This lid closes a robot arm's outer link from below and carries the wrist bearing.

Wrist axis at x = 0; depths are from the link's face.
- Bearing: crossed roller, 30 × 55 × 10, from 0.5 mm above the face to 9.5 below. A ring 68.8 mm across clamps it from the link's side, with six M3 screws on a 61 mm circle and a skirt to 1.5 mm below the face.
- The fork turns 8 mm below the face. It has a recess 69 mm across and 6 deep, and its 47 mm shaft flange comes up to the bearing.
- Link threads, M3: on a 74.6 mm circle at 112, 180 and -112°, and at (24, ±33), (64, ±32), (103, ±31). Dowels, 3 mm: (44, ±32.5).
- The link's ends have radii of 40 and, at x = 115, 35 mm. Another piece covers it beyond x = 112.
- The belt must be tensioned at (77.5, 16.2) and measured at (77.5, -16.2) with the lid on.
- The elbow post, at x = 115, turns against the link. It ends 0.5 mm below the face, and its nut, 17 mm across flats, is level with the face. A 1.4 mm cord leaves the post's end and must run below the face, along y = 0, to a peg in the link at x = 90.

Tilting moment: 24 N·m.

The bearing is 10 mm high, but there are only 8 mm between link and fork. So I let the lid dip into the fork's recess. The plate is 6 mm thick, and a collar of 67 mm hangs 7 mm below it. That leaves 1 mm to the recess all round and beneath, a narrow gap that also holds back particles.

The bearing drops into a 55 mm seat from the link's side, against a lip 3.5 mm thick with a 48 mm opening for the shaft flange. The seat's mouth lies 2 mm below the link's face, so the clamp ring closes on the bearing with 0.5 mm left under its skirt.

Lid and collar are one piece of 6061, milled from plate. Bearing seat and dowel holes are cut in one set-up, because the dowels set the distance to the elbow.

The screw heads are sunk, as the fork passes 2 mm away. Two 20 mm holes give access to the belt. They're stepped for flush plugs, with a notch beside each to pry it out.

The model, in FreeCAD:

```python
"""Second lid."""

import FreeCAD as App
import Part
from FreeCAD import Vector
from math import acos, cos, radians, sin, tan


def polar(radius, angle):
    return radius * cos(radians(angle)), radius * sin(radians(angle))


def circle_of(pcd, angles):
    return [polar(pcd / 2, a) for a in angles]


def both_sides(points):
    return [(x, side * y) for x, y in points for side in (1, -1)]


LEAD = 0.5  # lead-in of bores and pilots
NIP = 0.1  # where two pieces only just clear
CLAMP_GAP = 0.5  # left open under whatever clamps a bearing; a ring that is 0.1 narrow, in a seat that is 0.05 too deep, still leaves 0.35
PITCH = {3: 0.5}  # ISO metric
CLEAR = {3: 3.4}
SIX = range(0, 360, 60)
UP, DOWN = Vector(0, 0, 1), Vector(0, 0, -1)
LINK = 115  # between the pivots of either link
GAP, LID_T = 2, 6
TIP_T, PAD_PROUD = 7, 1
GUIDE_PROUD = 5  # the boat's guides stand this far past its pads
TIP_Z = GUIDE_PROUD + PAD_PROUD
FORK_Z, FORK_T = TIP_Z + TIP_T, 22
LINK2_Z = FORK_Z + FORK_T + GAP + LID_T
JOINT_BEARING = (30, 55, 10, 41.2)  # RB3010 crossed roller
IDLER2_AT = (75, 16.2)  # takes up a belt of 351, which goes on with 2.7 of slack before it
ECCENTRIC = 2.5
ACCESS_D = 20
ACCESS_SEAT = (23.2, 1.2)
PRY_W, PRY_L, PRY_DEEP = 4, 5, 2  # a notch takes a blade under each plug's rim
LINK2_R, CAP_X = (40, 35), 112
LID2_SCREWS = circle_of(74.6, (112, 180, -112)) + both_sides([(24, 33), (64, 32), (103, 31)])
LID2_SEAT = (7, 3.2)
LID2_DOWELS = both_sides([(44, 32.5)])
LID_DOWEL_D = 3
DUCT_W = 5
LID_GROOVE_H = 3
PEG_X = 90
BOSS_D = 69
JOINT_LIP_D = 48
JOINT_RING_PCD = 61
JOINT_RING_SKIRT = 2
COLLAR_D = 67
COLLAR_LIP_T = 3.5
JOINT_FLANGE_H = 6
DOWEL_D = 4
JOINT_TOP, JOINT_SEAT_H = JOINT_FLANGE_H + JOINT_BEARING[2], JOINT_BEARING[2] - JOINT_RING_SKIRT - CLAMP_GAP
WRIST_Z = LINK2_Z + CLAMP_GAP - JOINT_TOP
WRIST_SEAT_Z = WRIST_Z + JOINT_FLANGE_H - LINK2_Z
COLLAR_Z = WRIST_SEAT_Z - COLLAR_LIP_T
WRIST_RING_ROOM_D = BOSS_D + 2 * NIP
NUT_WELL_D = 22

JOINT_RING_SCREWS = circle_of(JOINT_RING_PCD, SIX)
LID2_PLUGS = both_sides([(IDLER2_AT[0] + ECCENTRIC, IDLER2_AT[1])])
ELBOW = (LINK, 0)


def disc(centre, d, z, height):
    return Part.makeCylinder(d / 2, height, Vector(centre[0], centre[1], z))


def bore(at, d, mouth, floor, lead=LEAD):
    """A round seat with a lead-in at its mouth."""
    way = 1 if floor > mouth else -1
    into = Vector(0, 0, way)
    cone = Part.makeCone(d / 2 + lead, d / 2, lead, Vector(at[0], at[1], mouth), into)
    seat = Part.makeCylinder(d / 2, abs(floor - mouth) - lead, Vector(at[0], at[1], mouth + way * lead), into)
    return cone.fuse(seat)


def slot(x0, x1, y, width, z, height):
    """A slot along x; x0 and x1 are the centres of its ends."""
    r = width / 2
    a, b = Vector(x0, y - r, z), Vector(x1, y - r, z)
    c, d = Vector(x1, y + r, z), Vector(x0, y + r, z)
    wire = Part.Wire([
        Part.LineSegment(a, b).toShape(),
        Part.Arc(b, Vector(x1 + r, y, z), c).toShape(),
        Part.LineSegment(c, d).toShape(),
        Part.Arc(d, Vector(x0 - r, y, z), a).toShape()])
    return Part.Face(wire).extrude(Vector(0, 0, height))


def tapped_hole(at, z, d, depth):
    """A tapped hole going down from z, with its pilot and drill point."""
    r = round(d - PITCH[d] + 0.01, 1) / 2
    pilot = 3 * PITCH[d] + 0.5
    x, y = at
    thread = Part.makeCylinder(d / 2, depth, Vector(x, y, z), DOWN)
    drilled = Part.makeCylinder(r, pilot, Vector(x, y, z - depth), DOWN)
    tip = Part.makeCone(r, 0, r / tan(radians(59)), Vector(x, y, z - depth - pilot), DOWN)
    return thread.multiFuse([drilled, tip])


def second_lid_plan(z):
    """The plan inside a band round both pivots, cut off at the cap."""
    near_r, far_r = LINK2_R
    side = acos((near_r - far_r) / LINK)
    x, y = near_r * cos(side), near_r * sin(side)
    end_y = (near_r - CAP_X * cos(side)) / sin(side)
    a, b = Vector(x, -y, z), Vector(CAP_X, -end_y, z)
    c, d = Vector(CAP_X, end_y, z), Vector(x, y, z)
    return Part.Face(Part.Wire([
        Part.LineSegment(a, b).toShape(),
        Part.LineSegment(b, c).toShape(),
        Part.LineSegment(c, d).toShape(),
        Part.Arc(d, Vector(-near_r, 0, z), a).toShape()]))


# its boss holds the next joint's bearing
lid = second_lid_plan(-LID_T).extrude(Vector(0, 0, LID_T))
boss_h = -LID_T - COLLAR_Z
boss = Part.makeCylinder(COLLAR_D / 2, boss_h - LEAD, Vector(0, 0, -LID_T), DOWN)
boss_end = Part.makeCone(COLLAR_D / 2 - LEAD, COLLAR_D / 2, LEAD, Vector(0, 0, COLLAR_Z), UP)
lid = lid.multiFuse([boss, boss_end]).removeSplitter()

mouth = WRIST_SEAT_Z + JOINT_SEAT_H
lid = lid.cut(disc((0, 0), WRIST_RING_ROOM_D, mouth, -mouth))
lid = lid.cut(bore((0, 0), JOINT_BEARING[1], mouth, WRIST_SEAT_Z, 0.3))
lid = lid.cut(bore((0, 0), JOINT_LIP_D, COLLAR_Z, WRIST_SEAT_Z))

for plug in LID2_PLUGS:
    lid = lid.cut(disc(plug, ACCESS_SEAT[0], -LID_T, ACCESS_SEAT[1]))
    lid = lid.cut(bore(plug, ACCESS_D, ACCESS_SEAT[1] - LID_T, 0, 0.3))
    x = plug[0] - (ACCESS_D + PRY_W) / 2 - LEAD
    lid = lid.cut(slot(x - PRY_L + PRY_W, x, plug[1], PRY_W, -LID_T, PRY_DEEP))

# link
for p in LID2_SCREWS:
    lid = lid.cut(disc(p, CLEAR[3], -LID_T, LID_T))
    lid = lid.cut(disc(p, LID2_SEAT[0], -LID_T, LID2_SEAT[1]))
# clamp ring
for p in JOINT_RING_SCREWS:
    lid = lid.cut(tapped_hole(p, mouth, 3, 7.5))
# dowels
for p in LID2_DOWELS:
    lid = lid.cut(disc(p, LID_DOWEL_D, -LID_T, LID_T))

# the cord's way from the elbow post to its peg
lid = lid.cut(slot(PEG_X - DOWEL_D, LINK + 1, 0, DUCT_W, -LID_GROOVE_H, LID_GROOVE_H))
lid = lid.cut(disc(ELBOW, NUT_WELL_D, -LID_GROOVE_H, LID_GROOVE_H))

result = lid.removeSplitter()
Part.show(result)
```
